- Covers the electrics box at the tail of an outdoor machine against rain and hose water, and comes off for service.
- Datum: X forward, Y left from the centre plane, Z above ground, mm.
- The box's outside lies at Y ±460 and X -470, with its rim at Z 355. A bulkhead rises above the rim at X -372.
- Foam tape 5 thick lies on the rim and should be squeezed to 3.5. Two cross bars at Y ±228 end at Z 358.5 and have M4 threads at X -424.
- A breaker box on the right wall reaches up to Z 335, and an aerial behind the rear panel to Z 340.
- No load but handling.
- One per machine, 300 a year.

Water must not reach the foam directly, so the lid laps over the box. Its skirts hang 14 mm below the rim, with 4 mm of air at the sides and 5.5 mm at the rear. They end at Z 341, above the breaker box and the aerial.

At the two rear corners the edges of the skirts meet, and are welded shut over their full height before coating. A rear skirt that ended at Y ±459, with the side skirts at Y ±464, would leave a slit 5 mm wide through which a hose reaches the foam. Each weld is drawn together with the sheet's edges, as a post 3 mm square.

At the bulkhead there is no room for a skirt. The sheet turns up there instead, 16 mm high and 1 mm from the bulkhead. This stiffens the long front edge, which would otherwise lift between the screws and slacken the seal. Water can run into this gap, so here the foam alone must keep it out.

The lid carries nothing, so 1.5 mm DC01 is enough. It is laser cut, folded and TIG welded at the two rear corners, which needs no special tooling, and powder coated.

Two M4 screws pull the lid down on the cross bars, so the bars and not the fitter set the foam's squeeze. The holes are 5.5 mm, to take up the spread of a welded box.

These holes lie inside the ring of foam, and bare screw heads would not seal them: water on the lid would creep under the heads, over the bars and into the box. Each screw therefore has a steel washer with bonded rubber under its head, 12 mm across and 2.5 mm thick, which covers the hole wherever the screw sits in it. The screws are M4 x 10: lid and washer take 4 mm, which leaves 6 mm in the bar, where an M4 x 6 would leave only 2 mm.

CAD program (CadQuery, mm):

```python
"""Tail lid. Its skirts lap the box, and an upstand stiffens its front edge"""

import cadquery as cq

SKIN = 1.5
PLATE = 4
CLEAR = {3: 3.4, 4: 4.5, 5: 5.5, 6: 6.6, 8: 9, 10: 11, 12: 13.5}  # clearance holes, ISO 273
WALL_Y = 460
WALL_REAR = -372
TAIL_X = -470
TAIL_TOP = 355
TAIL_LEDGE = (10, 5)
TAIL_BARS_Y = (-228, 228)
TAPE_GAP = 3.5
TAIL_LID_Z = TAIL_TOP + TAPE_GAP
TAIL_OPENING = WALL_REAR - TAIL_LEDGE[0] - TAIL_X - PLATE
TAIL_MID = TAIL_X + PLATE + TAIL_OPENING / 2


def folded(line, gauge):
    """The section of a folded sheet: one face follows the line, and the metal lies on its left. The inside radius is the gauge."""
    points = [cq.Vector(*p) for p in line]
    along = [(b - a).normalized() for a, b in zip(points, points[1:])]
    lefts = [cq.Vector(-d.y, d.x) for d in along]
    others = [p + (m + n) * (gauge / (1 + m.dot(n))) for p, m, n in zip(points, lefts[:1] + lefts, lefts + lefts[-1:])]
    outline = points + others[::-1] + points[:1]
    section = cq.Sketch().polygon([p.toTuple() for p in outline])
    for k in range(1, len(points) - 1):
        outside, inside = (points, others) if lefts[k - 1].cross(lefts[k]).z > 0 else (others, points)
        for corner, radius in ((outside[k], 2 * gauge), (inside[k], gauge)):
            section = section.vertices(cq.selectors.NearestToPointSelector(corner.toTuple())).fillet(radius).reset()
    return section


def both_sides(points):
    """An outline from its left half, given from the outside inward."""
    return [(-y, z) for y, z in points] + points[::-1]


rear, front, edge, skirt = TAIL_X - 4, WALL_REAR - 1, WALL_Y + 4, TAIL_TOP - 14

sides = (
    cq.Workplane("YZ", origin=(rear, 0, 0))
    .placeSketch(folded(both_sides([(edge, skirt), (edge, TAIL_LID_Z)]), SKIN))
    .extrude(front - 2 * SKIN - rear)
)
ends = (
    cq.Workplane("XZ")
    .placeSketch(folded([(rear - SKIN, skirt), (rear - SKIN, TAIL_LID_Z), (front, TAIL_LID_Z), (front, TAIL_LID_Z + 16)], SKIN))
    .extrude(edge - SKIN, both=True)
)
# the rear corners, where the skirts' edges meet and are welded shut
corners = (
    cq.Workplane("XY", origin=(rear - SKIN, 0, skirt))
    .pushPoints([(0, y) for y in (-edge, edge)])
    .box(2 * SKIN, 2 * SKIN, TAIL_LID_Z + SKIN / 2 - skirt, centered=(True, True, False))
)
# inside the foam's ring, so each screw has a sealing washer
holes = (
    cq.Workplane("XY", origin=(TAIL_MID, 0, TAIL_LID_Z))
    .pushPoints([(0, y) for y in TAIL_BARS_Y])
    .circle(CLEAR[5] / 2)
    .extrude(SKIN)
)

result = sides.union(ends).union(corners).cut(holes)
```
